A drone's right outer wing is bonded round a carbon tube, whose inner end plugs into the centre wing's spar. Inside the wing root, bending must pass from two thin carbon strips, at the top and bottom of the spar, into that tube. This part is the half behind the tube; a separate piece closes the front.

Datum: x right of centre, stations aft of the nose, z up from the chord plane.

- Tube: 29.9 mm in diameter, axis at station 580, z 7, ending at x 850.
- Root rib: outer face at x 653.
- Strips: 8 mm wide, centred at station 564 at x 653 and 595 at x 900, so they cross from the front piece onto this one; inner faces about z +27 and −13 at x 653, and +24 and −11.5 at x 900.
- Outboard, a 3 mm plywood web continues the spar. Its rear face lies at station 590 at x 850 and 596 at x 900.
- Bending at the root: 132 N m.
- All joints bonded; 120 a year.

With 132 N m to hand over within 200 mm, the tube must be held along its whole length and the strips must have solid backing right up to it. Plywood does both, bonds well and is light. The groove and the taper need a cutter working in depth, so it is routed.

The piece is 18 mm thick from the tube's centre plane. A half-round groove of 15 mm radius takes the tube with a thin bond line and leaves 3 mm of wood behind it. Top and bottom edges follow the strips, from about 40 mm apart at the root to 35 mm at the outer end.

It runs 50 mm past the tube's end, to x 900. Over that length its front is cut back to the web's rear face, so its thickness falls from about 8 to 1.5 mm. The groove runs on into this face and fades out near x 888, so at first the web is bonded only above and below it. The scarf avoids a sudden change of stiffness where the tube stops.

The part in build123d (millimetres):

```python
"""Rear cheek right. x is the brief's; y runs up from the chord plane, and z aft from the tube's centre plane at station 580."""

import math
from types import SimpleNamespace as Sizes
from build123d import *

BOND = 0.1  # bond line
PLY = 3
EDGE = 1.6  # added to each half of an aerofoil, so that both skins fit into the trailing edge
FAIRING_OUT = 650
BOOM_X = 600


def tan(angle):
    return math.tan(math.radians(angle))


class Panel:
    """A tapered flying surface along its own x, with a control surface let into its trailing edge."""

    def __init__(self, **sizes):
        self.__dict__.update(sizes)

    def edges(self, x):
        """Stations of the leading and the trailing edge."""
        return tuple(at + (x - self.origin) * tan(sweep) for at, sweep in (self.nose, self.tail))

    def station(self, x, f):
        nose, tail = self.edges(x)
        return nose + f * (tail - nose)

    def height(self, x, station, side, inset=0):
        nose, tail = self.edges(x)
        return side * lining(station - nose, tail - nose, self.foil, side, inset)

    def middle(self, x, station):
        return Vector(x, -station, (self.height(x, station, 1) + self.height(x, station, -1)) / 2)

    def hinge(self, x):
        """The point of the hinge line at x."""
        mid = sum(self.flap) / 2
        return Vector(x, -self.edges(x)[1] + self.flap_chord - HINGE_BACK, self.middle(mid, self.edges(mid)[1] - self.flap_chord + HINGE_BACK).Z)

    def at_hinge(self, x):
        """Origin on the hinge line, x along it."""
        return Pos(self.hinge(x)) * Rot(0, 0, -self.tail[1])


WING = Panel(origin=BOOM_X, nose=(452, 10), tail=(781, 1), foil=(0.135, 0.022), wall=0.7, cell=24, span=(FAIRING_OUT + 2 * BOND, 1840), rows=34, flap=(998, 1624), flap_chord=44, throw=20,
             tip=[(1872, 676, 803.2), (1896, 682, 804), (1919, 691, 805.6), (1940, 703, 808), (1958, 718, 811), (1973, 735, 814.3), (1985, 755, 817.3), (1994, 777, 819.8), (2000, 802, 821.5)])
SPAR = Sizes(d=34, bore=30, at=580, z=7, hole=34.3)
JOINER = Sizes(d=29.9, bore=26, inner=450, outer=850)  # 30 x 26 tube
RIB_X, CHEEK_T, SCARF_END = FAIRING_OUT + BOND, 18, 900
WEB_AT, CAP_W, CAP_T, WEB_END = 0.32, 8, 2, 1848
CORE = Sizes(wall=5, nose=10, tail=9, r=3, draft=1, reach=35, floor=-2, trench=12, lane=27, bay=260, tip=(1935, 1975))  # rigid foam with open cells, which the skins bridge
HINGE_BACK = 4.5
CUT = Mode.SUBTRACT
FAR = 2100  # beyond everything


def at(x, station, z):
    return Vector(x, -station, z)


def peg(d, start, end, mode=Mode.ADD):
    """A round boss, or with CUT a hole, between two points."""
    start, end = Vector(start), Vector(end)
    with Locations(Plane((start + end) / 2, z_dir=end - start).location):
        Cylinder(d / 2, (end - start).length, mode=mode)


def about(middle, size):
    return middle - size / 2, middle + size / 2


def ordinate(f, chord, foil, side):
    """How far the upper (1) or lower (-1) surface stands off the chord: NACA four-digit thickness on a camber line that peaks early."""
    thickness, camber = foil
    half = 5 * thickness * (0.2969 * f**0.5 - 0.126 * f - 0.3516 * f**2 + 0.2843 * f**3 - 0.1036 * f**4)
    arch = 4 * f * (1 - f)
    return chord * (half + side * camber * arch * (1.4 - 0.8 * f)) + EDGE * arch**0.15


def lining(back, chord, foil, side, inset):
    """The same, that far behind the nose, for the surface that lies inset within the aerofoil."""
    angles = map(math.radians, range(-90, 91, 3) if inset else [0])
    return min(ordinate(min(max((back + inset * math.sin(a)) / chord, 0), 1), chord, foil, side) - inset * math.cos(a) for a in angles)


def cap_point(x, side):
    """The middle of a spar cap's outer face."""
    station = WING.station(x, WEB_AT)
    return at(x, station, min((WING.height(x, edge, side, WING.wall + BOND) for edge in about(station, CAP_W)), key=abs))


BOX_START = RIB_X + PLY + BOND
CAP_ENDS = (BOX_START + 0.5, WEB_END)


def under_cap(x, side):
    """The height to which web and cheeks reach."""
    start, end = (cap_point(u, side) for u in CAP_ENDS)
    return (start + (end - start) * ((x - start.X) / (end.X - start.X))).Z - side * (CAP_T + BOND / 2)


def web_face(x, side):
    """The station at which other pieces meet the web's rear (1) or front (-1) face."""
    return WING.station(x, WEB_AT) + side * (PLY / 2 + BOND)


def spar_outline(xs, along=lambda x: x):
    return [(along(x), under_cap(x, side)) for x, side in ((xs[0], -1), (xs[1], -1), (xs[1], 1), (xs[0], 1))]


rear = True

with BuildPart() as part:
    with BuildSketch():
        Polygon(*spar_outline((BOX_START, SCARF_END if rear else JOINER.outer)), align=None)
    extrude(amount=CHEEK_T if rear else -CHEEK_T)
    peg(SPAR.bore, (0, SPAR.z, 0), (FAR, SPAR.z, 0), CUT)
    if rear:
        with BuildSketch(Plane.XZ):
            Polygon((JOINER.outer, 0), (SCARF_END, 0), *((x, web_face(x, 1) - SPAR.at) for x in (SCARF_END, JOINER.outer)), align=None)
        extrude(amount=CORE.reach, both=True, mode=CUT)

result = part.part
```
